The outer wall of a robot's lower leg, turned by the knee drive. Datum: the knee axis and the drive's bearing face, outward positive.

- Knee drive: a 76 mm hub, 3 mm proud; eight M5 threads on a 65 mm circle. Its fixed body has a radius of 62 mm. Torque 261 N m.
- The thigh leaves a radius of 74 mm round the knee, from -6.5 mm outward.
- Upper block, 85 to 131 mm below the axis: its seat is at -6 mm, over the full width down to 99.5 mm and from there in a groove 34 mm wide. Beside the groove the block stands out to +0.2 mm. Two M5 threads at 92 mm, 24 to each side; two M6 screws come through it at 110 and 124 mm.
- Lower block, 212 to 252 mm below: face at +4 mm, two M5 threads at 217 mm.
- Ankle: a 20 mm pin with a 26 mm head, 425 mm below; its bearing's inner ring is at -5 mm.
- Skin: a 2 mm sheet on the outer face, held by seven M3 screws: four at 32 mm above and below the axis, 50 to each side, and three on the middle line, 146, 160 and 453 mm below.
- Drive board: on the inner face, on 3 mm spacers, its middle 289 mm below; three M2.5 screws on a 62 mm circle, one of them at the top.
- Laden, on one leg: 1.4 kN upward, 131 mm inboard of the datum.

100 a year, the same for both legs.

The foot stands inboard, so its load bends the plate just below the knee: 1.4 kN × 133.5 mm = 187 N m. At the upper M5 holes the section is 72 mm wide less two 5.5 mm holes, and 17 mm thick. That gives a modulus of 2,940 mm³ and 64 MPa, a little more at the countersinks, which is comfortable for 7075.

Past those holes a rib 32 mm wide keeps the 17 mm down to the upper block's lower end. The block and its two M6 take the moment over, so below it the plate thins to 7 mm. Pad and rib under the neck share one face, which gives the block a single level to seat on.

Round the knee the plate has a 73 mm radius and a rim that starts at 63.5 mm, clear of the drive's body. A 2.5 mm recess centres it on the hub. Eight countersunk M5 of class 12.9, drawn up to 9.9 kN each, hold about 390 N m at a friction of 0.15, so no dowels are needed. Class 8.8 would not do.

At the ankle a 26 mm boss reaches in to the bearing's inner ring, and the pin's head is sunk flush. It is milled from both sides. The two inside corners where the rib meets the pad have a radius of 1.5 mm, as no cutter can leave them sharp. That still clears the upper block's corners by 0.4 mm.

CAD program (build123d, mm):

```python
"""Shank outer plate, drawn about the knee axis: x outward, y to the rear, z up. The drive's bearing face, the brief's datum, lies at x = 28."""

import math
from collections import namedtuple
from functools import cache
from build123d import *

SHANK = 425
SEAM = 0.5
KNEE_R = 73
LEG_OUT = 39
SHANK_TIP = -45
Drive = namedtuple("Drive", "size d body ring_bore ring_split ring_d hub_d out_pcd out_m out_n stack_pcd stack_l spline_d spline_w cup_d end boss_z boss_pcd boss_m boss_n boss_bore "
                            "shield_d motor_d motor_top motor_l rotor_d rotor_bore brake_d brake_l brake_pcd floor wall rated peak speed")
LARGE = Drive(size="32", d=124, body=90, ring_bore=55, ring_split=84, ring_d=120, hub_d=76, out_pcd=65, out_m=5, out_n=8, stack_pcd=100, stack_l=20,
              spline_d=110, spline_w=8, cup_d=82, end=-35, boss_z=-13, boss_pcd=40, boss_m=6, boss_n=10, boss_bore=26, shield_d=91, motor_d=85, motor_top=-38, motor_l=18,
              rotor_d=67, rotor_bore=60, brake_d=54, brake_l=10, brake_pcd=43, floor=-57, wall=2.5, rated=120, peak=261, speed=180)
SMALL = Drive(size="25", d=85, body=70, ring_bore=20, ring_split=64.1, ring_d=85, hub_d=64, out_pcd=42, out_m=8, out_n=8, stack_pcd=75, stack_l=45,
              spline_d=85, spline_w=8, cup_d=64, end=-42, boss_z=-13, boss_pcd=30, boss_m=6, boss_n=8, boss_bore=20, shield_d=67, motor_d=60, motor_top=-52, motor_l=23,
              rotor_d=40, rotor_bore=32, brake_d=46, brake_l=14, brake_pcd=38, floor=-90, wall=6.5, rated=114, peak=229, speed=180)
OUT_START = 22.5
HUB_T = 3
BOARD_PCD = 62
BOARD_T = 1.6
LEAD_IN = 0.5
SPACER = 3
LEG_FACE = 28
OUTER = (LEG_FACE + SEAM, 36.5)
KNEE_RIM = (22, 63.5)
KNEE_PAD_Z = -99
KNEE_RIB_W = 16
BLOCK_W = 32
MOTOR_BLOCK = (-131, -85)
SHANK_SCREW_Y = 24
SHANK_SCREW_Z = (-92, -217)
ANKLE_BOARD_Z = -289
SIDE_Y = 36
SKIN_T = 2
TAPER = (20, 42, 15)
PIVOT_HEAD = (26, 2.5)
YOKE_HUB = (23, 27)
CUT = Mode.SUBTRACT
FAR = 700


def polar(r, degrees, about=(0, 0)):
    return about[0] + r * math.cos(math.radians(degrees)), about[1] + r * math.sin(math.radians(degrees))


def circle_of(d, count, start=0, about=(0, 0)):
    return [polar(d / 2, start + 360 * k / count, about) for k in range(count)]


def grid(us, vs):
    return [(u, v) for u in us for v in vs]


def both(u):
    return -u, u


def outline(*corners):
    """A face through corners (u, v) or (u, v, radius)."""
    points, runs = [Vector(*c[:2]) for c in corners], []
    for k, (corner, p) in enumerate(zip(corners, points)):
        a, b = (points[k - 1] - p).normalized(), (points[(k + 1) % len(points)] - p).normalized()
        half, r = math.radians(a.get_angle(b)) / 2, corner[2] if len(corner) > 2 else 0
        runs.append([p + a * (r / math.tan(half)), p + (a + b).normalized() * (r / math.sin(half) - r), p + b * (r / math.tan(half))] if r else [p])
    edges = [Edge.make_three_point_arc(*run) for run in runs if len(run) == 3]
    edges += [Edge.make_line(a[-1], b[0]) for a, b in zip(runs, runs[1:] + runs[:1]) if (a[-1] - b[0]).length > 1e-5]
    face = Face(Wire(edges))
    return face if face.normal_at().Z > 0 else -face


def oblong(u0, u1, v0, v1, r=0):
    return outline((u0, v0, r), (u1, v0, r), (u1, v1, r), (u0, v1, r))


def disc(r, at=(0, 0)):
    return Face(Wire.make_circle(r, Plane(origin=at)))


def prism(face, axis, a, b):
    """The face, drawn in (y, z), (x, z) or (x, y), from a to b along the axis "x", "y" or "z"."""
    a, b = sorted((a, b))
    plane = {"x": Plane.YZ.offset(a), "y": Plane.XZ.offset(-b), "z": Plane.XY.offset(a)}[axis]
    solids = [Solid.extrude(plane * f, plane.z_dir * (b - a)) for f in face.faces()]
    return solids[0] if len(solids) == 1 else Compound(solids)


def along_x(face, a, b, mode=Mode.ADD):
    add(prism(face, "x", a, b), mode=mode)


def along_z(face, a, b, mode=Mode.ADD):
    add(prism(face, "z", a, b), mode=mode)


def block(xs, ys, zs, mode=Mode.ADD):
    along_z(oblong(*xs, *ys), *zs, mode)


def facing(way, at=(0, 0, 0)):
    """A place whose z points the way named."""
    return Pos(*at) * {"+z": Rot(), "-z": Rot(180, 0, 0), "+y": Rot(-90, 0, 0), "-y": Rot(90, 0, 0), "+x": Rot(90, 90, 0), "-x": Rot(90, -90, 0)}[way]


def profile(*corners):
    """A section through corners (radius, z). A third number rounds that corner; a negative one chamfers it."""
    points = []
    for k, c in enumerate(corners):
        if len(c) > 2 and c[2] < 0:
            for near in (corners[k - 1], corners[(k + 1) % len(corners)]):
                step = -c[2] / math.dist(c[:2], near[:2])
                points.append((c[0] + (near[0] - c[0]) * step, c[1] + (near[1] - c[1]) * step))
        else:
            points.append(c)
    return outline(*points)


def revolved(*corners):
    return Solid.revolve(Plane.XZ * profile(*corners), 360, Axis.Z)


def turned(*corners, at=Location(), mode=Mode.ADD):
    add(at * revolved(*corners), mode=mode)


def seat(d, depth, at, lead_in=LEAD_IN):
    """A bore with its lead-in, from the place given into the work."""
    turned((0, 0), (d / 2 + lead_in, 0), (d / 2, -lead_in), (d / 2, -depth), (0, -depth), at=at, mode=CUT)


def sleeve(bore, d, a, b, edge=0, at=Location(), mode=Mode.ADD):
    turned((bore / 2, a), (d / 2, a, -edge), (d / 2, b, -edge), (bore / 2, b), at=at, mode=mode)


CAP = "ISO4762"
BUTTON = "ISO7380"
SUNK = "ISO10642"
PITCH = {2.5: 0.45, 3: 0.5, 4: 0.7, 5: 0.8, 6: 1, 8: 1.25}
CLEARANCE = {2.5: 2.9, 2.9: 3.4, 3: 3.4, 4: 4.5, 5: 5.5, 6: 6.6, 8: 9}
COUNTERBORE = {2.5: 5.5, 2.9: 6.5, 3: 6.5, 4: 8, 5: 10, 6: 11, 8: 15}
POINT = math.tan(math.radians(31))  # of a 118 degree drill
Screws = namedtuple("Screws", "norm d length grip seats")


def spot(way, height, at):
    """A place at that height along the way's axis; at gives the two other coordinates."""
    k = "xyz".index(way[1])
    return facing(way, (*at[:k], height, *at[k:]))


def screws(norm, d, length, grip, way, height, spots):
    """A set of screws whose heads look that way and bear at that height. grip: how much they pass before the thread begins."""
    return Screws(norm, d, length, grip, [spot(way, height, at) for at in spots])


def moved(place, s):
    return s._replace(seats=[place * own for own in s.seats])


def cut_at(s, *corners):
    hole = revolved(*corners)
    add([place * hole for place in s.seats], mode=CUT)


def clearance(s, well=0, past=0, wider=0):
    """Clearance holes with their countersinks; well: how deep the head is sunk."""
    r, head = (CLEARANCE[s.d] + wider) / 2, 1.12 * s.d if s.norm == SUNK else COUNTERBORE[s.d] / 2
    mouth = [(0, well), (head + well, well)] if s.norm == SUNK else [(0, well), (head, well), (head, 0)] if well else [(0, 0)]
    cut_at(s, *mouth, (r, r - head if s.norm == SUNK else 0), (r, -s.grip - past), (0, -s.grip - past))


def tapped(s, through=0):
    """Tapped holes: blind with their run-out, or through so much."""
    r, pitch, top = s.d / 2, PITCH[s.d], -s.grip + (0.6 if through else 0)
    core, thread = r - pitch / 2, -s.length - 2 * pitch
    if through:
        cut_at(s, (0, top), (r, top), (r, -s.grip - through), (0, -s.grip - through))
    else:
        cut_at(s, (0, top), (r, top), (r, thread), (core, thread), (core, thread - 2 * pitch), (0, thread - 2 * pitch - core * POINT))


def output_screws(g, norm, length, grip):
    """Through the next link and the hub's flange, into the output bearing. The small bearing has no hub before it."""
    return screws(norm, g.out_m, length, grip - HUB_T * (g is SMALL), "+z", grip, circle_of(g.out_pcd, g.out_n, OUT_START))


BOARD_SPOTS = circle_of(BOARD_PCD, 3, 90)


def output_seat(g, at, face, s, well=0, bore=16):
    """What a link needs on a drive's output: the recess that pilots the hub, the screws' holes and the cable's."""
    seat(g.hub_d, HUB_T - face, at * facing("-z", (0, 0, face)))
    clearance(s, well)
    if bore:
        sleeve(0, bore, 0, s.grip + well + 1, at=at, mode=CUT)


LEG_AT = facing("+x", (LEG_FACE, 0, 0))
KNEE_OUTPUT = moved(LEG_AT, output_screws(LARGE, SUNK, 20, LEG_OUT - LEG_FACE))
SPARE_Z = (-146, -160)
SKIN = screws(SUNK, 3, 8, SKIN_T, "+x", LEG_OUT + SKIN_T, [*grid(both(50), both(32)), *grid([0], (*SPARE_Z, -SHANK - 28))])
ANKLE = (0, -SHANK)
OUTER_ROWS, INNER_ROWS = ([screws(SUNK, 5, 16 if face == BLOCK_W else 25, LEG_OUT - face, way, k * LEG_OUT, grid(both(SHANK_SCREW_Y), [z])) for z, face in zip(SHANK_SCREW_Z, (upper, BLOCK_W))]
                          for way, k, upper in (("+x", 1, KNEE_RIM[0]), ("-x", -1, BLOCK_W)))
TIES = screws(CAP, 6, 45, 33, "-x", KNEE_RIM[0] - 33, grid([0], (-110, -124)))  # they take the moment of the foot, which stands inboard
ANKLE_BOARDS = [spot(way, k * (BLOCK_W - SPACER), (0, ANKLE_BOARD_Z)) for way, k in (("-x", 1), ("+x", -1))]
ANKLE_BOARD_SCREWS = [moved(at, screws(BUTTON, 2.5, 10, BOARD_T + SPACER, "+z", BOARD_T, BOARD_SPOTS)) for at in ANKLE_BOARDS]


@cache
def knee_plate_outline():
    with BuildSketch() as s:
        add([disc(KNEE_R), outline((-SIDE_Y, 0), (-SIDE_Y, -SHANK + SHANK_TIP + 10, 12), (0, -SHANK + SHANK_TIP - 2, 80), (SIDE_Y, -SHANK + SHANK_TIP + 10, 12), (SIDE_Y, 0))])
        fillet([v for v in s.vertices() if abs(abs(v.X) - SIDE_Y) < 0.01 and v.Y > -100], 16)
    return s.sketch


@cache
def make_shank_outer():
    with BuildPart() as p:
        along_x(knee_plate_outline(), OUTER[0], LEG_OUT)
        block((0, BLOCK_W), both(FAR), (-FAR, MOTOR_BLOCK[0] - 1), CUT)
        along_x((knee_plate_outline() & oblong(*both(FAR), KNEE_PAD_Z, FAR)).cut(disc(KNEE_RIM[1])), KNEE_RIM[0], OUTER[0])
        along_x(oblong(*both(KNEE_RIB_W), MOTOR_BLOCK[0], -KNEE_R - 3, 7), KNEE_RIM[0], OUTER[0])  # rib and pad are one face, the motor block's only seat
        fillet([e for e in p.edges() if abs(abs(e.center().Y) - KNEE_RIB_W) < 0.01 and abs(e.center().Z - KNEE_PAD_Z) < 0.01], 1.5)  # for the cutter, and clear of the block's corners
        along_x(disc(13, ANKLE), YOKE_HUB[0], BLOCK_W)
        seat(PIVOT_HEAD[0] + 0.4, PIVOT_HEAD[1], spot("+x", LEG_OUT, ANKLE), 0.3)
        seat(TAPER[0], 20, spot("+x", LEG_OUT - PIVOT_HEAD[1], ANKLE))
        output_seat(LARGE, LEG_AT, SEAM, KNEE_OUTPUT, bore=0)
        for s in OUTER_ROWS:
            clearance(s)
        tapped(SKIN, through=LEG_OUT - OUTER[0])
        tapped(TIES, through=LEG_OUT - KNEE_RIM[0])
        tapped(ANKLE_BOARD_SCREWS[0], through=LEG_OUT - BLOCK_W)
    return p.part


result = make_shank_outer()
```
